- Closes a servo's case from below, steadies the motor, holds the control board and lets the lead out.
- Datum: case centre, z up from the case's underside, which must stay flat.
- Meets an aluminium sleeve at z 4.5: outline 40.7 × 20.16 mm, 1.2 mm walls round the bay, and at the motor end an opening 11.6 mm wide that reaches y −19.15.
- Motor: 17 mm across, axis y −9.75, ends at z 2.6; solder tags at x ±5.5 reach z 1.6. A rubber pad of 6 × 9 × 1.5 mm goes under it.
- Control board: z 3.5 to 4.5, 15.8 mm wide, y −0.9 to 17.9, with its lead-end corners cut out to a radius of 2.1 mm round the case screws. It is to be pressed up against the sleeve without screws: there it meets two lugs of 2.6 mm radius round the lead-end screws, and the wall of the motor pocket, 9.8 mm in outer radius round the motor's axis.
- Screws: 2 mm at (±8.13, ±18.4), heads 3.5 × 1.2 mm, flush with the underside.
- Lead: rubber grommet with a neck 6.2 mm wide and 3.2 mm high once squeezed, at y +20.35, under the sleeve.
- 50,000 pieces a year.

Only 4.5 mm of height has to hold screw heads, motor end, board and lead, with many small features that cost nothing once they are in a mould. So it is injection-moulded PA6-GF30.

The floor is 1.3 mm thick. That leaves 0.3 mm under the motor's tags and a gap of 1.3 mm for the 1.5 mm pad, which is squeezed by 13%. The four corners are cut back by 1.2 mm, exactly the height of the screw heads, and the floor steps up over them to keep 1.1 mm of material at the motor end, and 2.1 mm at the lead end, where the steps are also ledges for the board.

Four pips stand on ledges and reach z 3.54, so they crush by 0.04 mm against a board of exactly 1.0 mm. But such boards vary by 0.1 mm, and one of 0.9 mm lies 0.06 mm clear of the pips, which alone wouldn't hold it without play. So a dab of elastic, silicone-free polyurethane adhesive, 0.5 mm high, goes on each pip just before the cover is closed. The board squeezes it while it is wet, and it sets in that gap with the board against the sleeve. Silicone won't do, as its vapour would foul the motor's brushes in the closed case. If the case is opened for a repair, the dabs are renewed. Ribs rise 0.8 mm past the joint and guide the cover into the sleeve, six along the sides and two at the motor end. The grommet's notch is open at the top, so the cover slides over the grommet and the sleeve closes it.

The model, in CadQuery:

```python
"""Bottom cover."""

import cadquery as cq

LENGTH = 40.7
WIDTH = 20.16
CORNER_R = 1.2
DRAFT = 0.5
SEAM = 0.15
Z_SLEEVE = 4.5
WALL, INSIDE_R = 1.1, 0.35  # moulded walls
SCREW_INSET, SCREW_HOLE = 1.95, 2.2
SCREW_X, SCREW_Y = WIDTH / 2 - SCREW_INSET, LENGTH / 2 - SCREW_INSET
CORNERS = [(sx * SCREW_X, sy * SCREW_Y) for sx in (-1, 1) for sy in (-1, 1)]
POST_R = 1.9  # bosses round the case screws
TONGUE = 0.8
TONGUE_H = 0.8
NOTCH_X, NOTCH_Y, NOTCH_R, NOTCH_H, NOTCH_SLOPE = 5.5, 15.9, 2.2, 1.2, 10
FLOOR, GUIDE_T = 1.3, 1.0
SLEEVE_WALL = 1.2
BOARD_T = 1.0
Z_BOARD = Z_SLEEVE - BOARD_T
Z_LEDGE, PIP_D, PIP_CRUSH = Z_BOARD - 0.2, 0.8, 0.04  # four pips on the cover's ledges press the board against the sleeve, each with a dab of adhesive for thin boards
BOARD_W, BOARD_Y = 15.8, (-0.9, 17.9)
PIPS = [(7.4, BOARD_Y[0] + 0.5), (7.3, 15.9)]
GROMMET_NECK = (6.2, 3.2)
Z_LEAD = Z_SLEEVE - GROMMET_NECK[1] / 2  # the grommet's middle; its neck lies right under the sleeve


def level(z, y=0.0):
    return cq.Workplane("XY", origin=(0, y, z))


def case_face():
    return cq.Sketch().rect(WIDTH, LENGTH).vertices().fillet(CORNER_R)


def room_face(inset, lug_r, corner_r):
    """The inside of the case between the four screw bosses."""
    return (
        cq.Sketch()
        .rect(WIDTH - 2 * inset, LENGTH - 2 * inset)
        .push(CORNERS)
        .circle(lug_r, mode="s")
        .reset()
        .clean()
        .vertices()
        .fillet(corner_r)
    )


def corner_face(grow=0.0):
    """The four cut-back corners of the bottom cover."""
    size = 10.0
    x, y = NOTCH_X - grow + size / 2, NOTCH_Y - grow + size / 2
    return (
        cq.Sketch()
        .push([(sx * x, sy * y) for sx in (-1, 1) for sy in (-1, 1)])
        .rect(size, size)
        .reset()
        .vertices()
        .fillet(NOTCH_R + grow)
    )


cover = (
    level(Z_SLEEVE)
    .placeSketch(case_face())
    .extrude(-Z_SLEEVE, taper=DRAFT)
    .faces(">Z").edges().chamfer(SEAM)
    .faces("<Z").edges().fillet(0.35)
)
cover = cover.cut(
    level(NOTCH_H).placeSketch(corner_face()).extrude(-NOTCH_H, taper=-NOTCH_SLOPE)
)

# Room for the motor's end and the board, whose corners lie over the steps at the lead end
room = room_face(WALL, POST_R, 0.5)
cover = cover.cut(level(Z_SLEEVE).placeSketch(room).extrude(Z_LEDGE - Z_SLEEVE))
ledges = (
    cq.Sketch()
    .push([(-WIDTH / 2, LENGTH / 2), (WIDTH / 2, LENGTH / 2)])
    .rect(WIDTH - 2 * (NOTCH_X - 1.0), LENGTH - 2 * (NOTCH_Y - 1.0))
    .reset()
    .vertices()
    .fillet(NOTCH_R + 1.0)
)
ledge_depth = NOTCH_H + WALL - Z_LEDGE
cover = cover.cut(
    level(Z_LEDGE)
    .placeSketch(room)
    .extrude(ledge_depth)
    .cut(level(Z_LEDGE).placeSketch(ledges).extrude(ledge_depth))
)
floor_depth = FLOOR - NOTCH_H - WALL
cover = cover.cut(
    level(NOTCH_H + WALL)
    .rect(WIDTH - 2 * WALL, LENGTH - 2 * WALL)
    .extrude(floor_depth)
    .cut(level(NOTCH_H + WALL).placeSketch(corner_face(1.0)).extrude(floor_depth))
)
cover = cover.edges().filter(lambda e: abs(e.Center().z - FLOOR) < 0.01).fillet(INSIDE_R)
cover = cover.union(
    level(FLOOR, BOARD_Y[0] + 0.5)
    .rarray(BOARD_W + 0.5, 1, 2, 1)
    .rect(2.5, GUIDE_T)
    .extrude(Z_LEDGE - FLOOR)
)
pip = cq.Solid.makeCone(PIP_D / 2, PIP_D / 4, Z_BOARD + PIP_CRUSH - Z_LEDGE)
cover = cover.union(
    level(Z_LEDGE)
    .pushPoints([(side * x, y) for side in (-1, 1) for x, y in PIPS])
    .eachpoint(lambda loc: pip.moved(loc))
)

# Guide ribs that stand up into the sleeve
tongue_x, tongue_y = WIDTH / 2 - SLEEVE_WALL - 0.1, LENGTH / 2 - SLEEVE_WALL - 0.1
for grow, top in ((0.3, Z_SLEEVE), (0, Z_SLEEVE + TONGUE_H)):
    cover = cover.union(
        level(FLOOR, 7.5)
        .rarray(2 * tongue_x - TONGUE + grow, 4.5, 2, 3)
        .rect(TONGUE + grow, GUIDE_T)
        .extrude(top - FLOOR)
    )
    cover = cover.union(
        level(FLOOR, TONGUE / 2 - tongue_y - grow / 2)
        .rarray(8.6, 1, 2, 1)
        .rect(GUIDE_T, TONGUE + grow)
        .extrude(top - FLOOR)
    )
cover = cover.faces(">Z").edges().chamfer(0.2)
cover = cover.cut(
    level(Z_LEAD, LENGTH / 2).box(GROMMET_NECK[0], 2 * (WALL + INSIDE_R), GROMMET_NECK[1])
)
cover = cover.cut(level(0).pushPoints(CORNERS).circle(SCREW_HOLE / 2).extrude(Z_SLEEVE))

result = cover
```
